A rubber track is tightened by moving its front idler. This part carries the idler's axle and slides inside the track beam.

Distances are rearward from the idler axis at its normal setting, in mm.

- Beam: square tube 40 x 40 x 4, mouth at 95. Its bore may be as small as 30.7, with rounded corners and a weld seam inside the outer wall. An axle sleeve blocks it from 290.
- Travel: 14 forward, 40 back.
- The idler's axle sleeve, 24 in diameter, passes crosswise through the part and is welded to it.
- A push arm is welded on top, from -5 to 43.
- An M10 screw at 140 enters through the beam's inner wall, to clamp the part.
- Loads: 6 kN upward at the axle from a kerb; 5.2 kN rearward at the axle from the track, balanced by the arm 66 above it.
- Mud; 120 a year.

The bar has to slide in a rough tube yet hold the idler straight. Bright-drawn 30 mm square bar in S235 is accurate enough as bought, and its flats pass even a 30.7 bore. Its edges are milled off by 4 mm to clear the tube's corners. EN 10219 lets this tube's corners reach a radius of 9.6 outside, which is 5.2 inside where the wall is 4.4 thick; in a 30.7 bore a bar with only 2 mm off would overlap each corner by 0.4 mm and not go in. With 4 mm off, it clears those corners by almost 0.3. A groove 6 wide and 1 deep in the outer face clears the seam.

It is 250 long, from 20 ahead of the axle to 230 behind. Fully forward, 121 mm stay in the beam. Fully back, the end stops 20 short of the next sleeve.

Bending is worst at the beam's mouth with the bar fully forward. The kerb gives 6 kN x 109 mm = 654 N m, or about 160 MPa against a yield of at least 225. The track's pull, 5.2 kN x 66 mm = 343 N m, bends the bar the other way.

The 24 mm hole for the sleeve leaves 3 mm above and below, but hardly any bending reaches that end. With 4 mm off the edges the side faces are 22 high, so the hole cuts into the milled edges over the last 1 mm at each side; the sleeve's weld covers that. The clamp screw's M10 thread is cut straight through the bar.

CAD program (CadQuery, mm):

```python
"""Slide bar. About the idler's axis. It enters the smallest bore that EN 10219 allows (30.7): its edges clear the corners, its groove the seam."""

import cadquery as cq

IDLER_X = 25
SLEEVE_D = 24
BAR, BAR_EDGE, BAR_GROOVE, BAR_X = 30, 4, (6, 1), (IDLER_X - 20, 255)  # the idler's slide bar, bright square EN 10278
STOP_SCREW_X = 165
STOP_SCREW = (10, 25)

section = cq.Workplane("YZ").workplane(offset=BAR_X[0] - IDLER_X)
groove = (
    section.center(BAR / 2, 0)
    .rect(2 * BAR_GROOVE[1], BAR_GROOVE[0])
    .extrude(BAR_X[1] - BAR_X[0])
)
holes = (
    cq.Workplane("XZ")
    .circle(SLEEVE_D / 2)
    .moveTo(STOP_SCREW_X - IDLER_X, 0)
    .circle(STOP_SCREW[0] / 2)
    .extrude(BAR, both=True)
)
bar = (
    section.rect(BAR, BAR)
    .extrude(BAR_X[1] - BAR_X[0])
    .edges("|X")
    .chamfer(BAR_EDGE)
    .cut(groove)
    .cut(holes)
)

result = bar
```
